The core of an abrasive waterjet head hangs in a bracket with a 22 mm clamping bore, 22 mm long, and must return to the same place after every orifice change. Measured down the jet from the bracket's underside, a 12.7 mm orifice sits with its lower face at 29 mm, an 8.8 mm carbide mixing insert fills 29 to 51.8 and a mixing tube of 6.35 or 7.14 mm follows; an M6 abrasive nipple with an 8 mm flange meets the jet at 41 mm, rising 25 degrees, and at the bottom an M16 x 1.5 nut closes a collet with a 15 degree taper and an 8.5 mm guide. From above, an M16 x 1.5 inlet stem, tightened with 50 N m, presses a 14.3 mm nozzle tube on the orifice to seal 415 MPa water; 200 a year, wet and full of garnet.

Everything on the jet line must be concentric, so one turned body holds it all. Tightening gives about 50 / (0.15 x 0.016) = 21 kN. The orifice's ledge, about 51 mm² of contact, then sees 415 MPa, and the wall round the upper thread 21,000 / 178 = 118 MPa. I use 17-4 PH aged to 860 MPa yield, which also resists the water.

A 21.96 mm pilot and a shoulder fix the body in the bracket, and a 30 mm hexagon below takes the spanner. The orifice drops down a long cone into a seat only 0.8 mm deep, so it cannot cock. The insert's seat lies 0.1 mm low, so that the orifice bears on steel and not on carbide.

A 2 mm weep hole at the top of the orifice drains a leak before it can load the thread. The tube bore is 7.3 mm, which passes both mixing tubes. A bulge 33 mm across gives the inclined abrasive thread its depth, and a flat seats the nipple. This flat is the floor of a slot, sunk about 0.6 mm. In a slot 8 mm wide the nipple's 8 mm flange would have no play between the sides and could jam before it seats, so the slot is 9 mm wide, which leaves 0.5 mm on each side.

The model, in FreeCAD:

```python
"""Head body. Its lower end lies on z = 0, z runs up the jet, and the bracket's underside is at z = 75.
Z_ sizes and the spans of waist, bulge and neck are heights above the tool point, which lies 131 mm below that underside."""

import math
import FreeCAD as App
import Part
from FreeCAD import Vector

STAND_OFF = 3  # from the tool point up to the tip of the mixing tube, which clears the work up to 60 deg of tilt; beyond, the machine lifts the head 1 mm
PITCH = {3: 0.5, 4: 0.7, 5: 0.8, 6: 1, 8: 1.25}  # ISO metric coarse
LEAD = 0.5  # lead-in chamfer of bores and spigots
SLIP = 0.04
FINE_D, FINE_PITCH = 16, 1.5  # M16 x 1.5 of the cutting head
Z_BEAM = 131
BEAM_T = 22
INLET_GAP = 0.5
Z_INLET = Z_BEAM + BEAM_T
MIX_L = 76.2
MIX_CLEAR = 7.3  # body and nut also pass the 7.14 tube, which takes a collet of that bore
CHAMBER_INSERT_D = 9  # bore for the 8.8 mm insert
Z_ORIFICE = 102
ORIFICE_D = 12.7
ORIFICE_H = 6
ORIFICE_SEAT, ORIFICE_FUNNEL = 0.8, 9  # a long cone leads the orifice down into a short seat, so that it cannot cock
Z_INSERT = STAND_OFF + MIX_L
INSERT_PLAY = 0.1  # the orifice bears on the body, not on the carbide
Z_BODY, Z_BODY_TOP, BODY_AF, BODY_HEX_D, Z_BODY_HEX = 56, Z_INLET - INLET_GAP, 30, 34.4, 112
BODY_PILOT = 22  # the body itself is clamped in the bracket, up against its shoulder, so the tip returns after a change of orifice
BODY_WAIST, BODY_BULGE, BODY_NECK = (25, 101, 109), (33, 86, 92), (22, 71, 80)  # diameter, from, to
BODY_THREAD, BODY_TAP, BODY_RELIEF_D = 12, 17.5, 13.6
Z_FEED, FEED_RISE, FEED_FLAT, FEED_FLAT_W, FEED_M, FEED_THREAD = 90, 25, 15.3, 9, 6, 9.5  # abrasive inlet; the flat is a slot that clears the nipple's 8 mm flange by 0.5 on each side
COLLET_MOUTH = 11
COLLET_TAPER = 15
Z_COLLET = 52
COLLET_L = 21.5
COLLET_GUIDE = 8.5
COLLET_DRAW = 1
WEEP_D = 2


def bore(d, depth):
    return Part.makeCylinder(d / 2, depth, Vector(0, 0, -depth))


def half_section(outside, inside):
    """Outside and bore of a turned piece, each as (radius, z) from the bottom up."""
    points = [Vector(r, 0, z) for r, z in [*outside, *inside[::-1]]]
    return Part.Face(Part.makePolygon(points + points[:1]))


def shaft_line(d, z0, z1, lead=LEAD):
    """A diameter chamfered at both ends; a negative lead gives a bore."""
    return [(d / 2 - lead, z0), (d / 2, z0 + abs(lead)), (d / 2, z1 - abs(lead)), (d / 2 - lead, z1)]


BODY_H, BODY_SHOULDER, BODY_LEDGE, COLLET_SLOPE = Z_BODY_TOP - Z_BODY, Z_BEAM - Z_BODY, Z_ORIFICE - Z_BODY, math.tan(math.radians(COLLET_TAPER))
BODY_OUT = [*shaft_line(FINE_D, 0, BODY_THREAD, 1.2), (BODY_RELIEF_D / 2, BODY_NECK[1] - Z_BODY),
            *[(d / 2, z - Z_BODY) for d, *span in (BODY_NECK, BODY_BULGE, BODY_WAIST) for z in span],
            (BODY_HEX_D / 2, Z_BODY_HEX - Z_BODY), *shaft_line(BODY_HEX_D, 0, BODY_SHOULDER, 1.5)[2:],
            ((BODY_PILOT - SLIP) / 2, BODY_SHOULDER), *shaft_line(BODY_PILOT - SLIP, 0, BODY_H)[2:]]
BODY_CORE, GUIDE_END, INSERT_SEAT = FINE_D - FINE_PITCH, Z_COLLET + COLLET_L + COLLET_DRAW - Z_BODY, Z_INSERT - INSERT_PLAY - Z_BODY
BODY_WEEP, BODY_WEEP_DEPTH = Vector(0, BODY_WAIST[0] / 2, BODY_LEDGE + ORIFICE_H), (BODY_WAIST[0] - ORIFICE_D) / 2 + 1
BODY_IN = [(COLLET_MOUTH / 2, 0), (COLLET_GUIDE / 2, (COLLET_MOUTH - COLLET_GUIDE) / 2 / COLLET_SLOPE), (COLLET_GUIDE / 2, GUIDE_END), (MIX_CLEAR / 2, GUIDE_END), (MIX_CLEAR / 2, INSERT_SEAT),
           (CHAMBER_INSERT_D / 2, INSERT_SEAT), (CHAMBER_INSERT_D / 2, BODY_LEDGE), (ORIFICE_D / 2, BODY_LEDGE), (ORIFICE_D / 2, BODY_LEDGE + ORIFICE_SEAT),
           (BODY_CORE / 2, BODY_LEDGE + ORIFICE_FUNNEL), (BODY_CORE / 2, BODY_H - BODY_TAP), (FINE_D / 2, BODY_H - BODY_TAP), (FINE_D / 2, BODY_H)]
FEED = App.Placement(Vector(0, 0, Z_FEED - Z_BODY), App.Rotation(Vector(1, 0, 0), 90 - FEED_RISE))  # z runs out along the abrasive nipple

body = half_section(BODY_OUT, BODY_IN).revolve(Vector(0, 0, 0), Vector(0, 0, 1), 360)

# spanner flats
z_flats = BODY_WAIST[2] - Z_BODY
hex_r = BODY_AF / 2 / math.cos(math.radians(30))
corners = [Vector(hex_r * math.cos(math.radians(a)), hex_r * math.sin(math.radians(a)), z_flats) for a in range(30, 390, 60)]
hexagon = Part.Face(Part.makePolygon(corners + corners[:1])).extrude(Vector(0, 0, BODY_H))
body = body.cut(Part.makeCylinder(BODY_HEX_D, BODY_H, Vector(0, 0, z_flats)).cut(hexagon))

feed_face = (FEED * App.Placement(Vector(0, 0, FEED_FLAT), App.Rotation())).toMatrix()
for tool in (Part.makeBox(BODY_HEX_D, FEED_FLAT_W, FEED_FLAT, Vector(-BODY_HEX_D / 2, -FEED_FLAT_W / 2, 0)),
             bore(FEED_M, FEED_THREAD),
             bore(FEED_M - PITCH[FEED_M], FEED_FLAT - 2)):
    body = body.cut(tool.transformed(feed_face))

# a leak at either end of the nozzle tube drains here and does not load the thread
body = body.cut(Part.makeCylinder(WEEP_D / 2, BODY_WEEP_DEPTH, BODY_WEEP - Vector(0, BODY_WEEP_DEPTH, 0), Vector(0, 1, 0)))

result = body.removeSplitter()
Part.show(result)
```
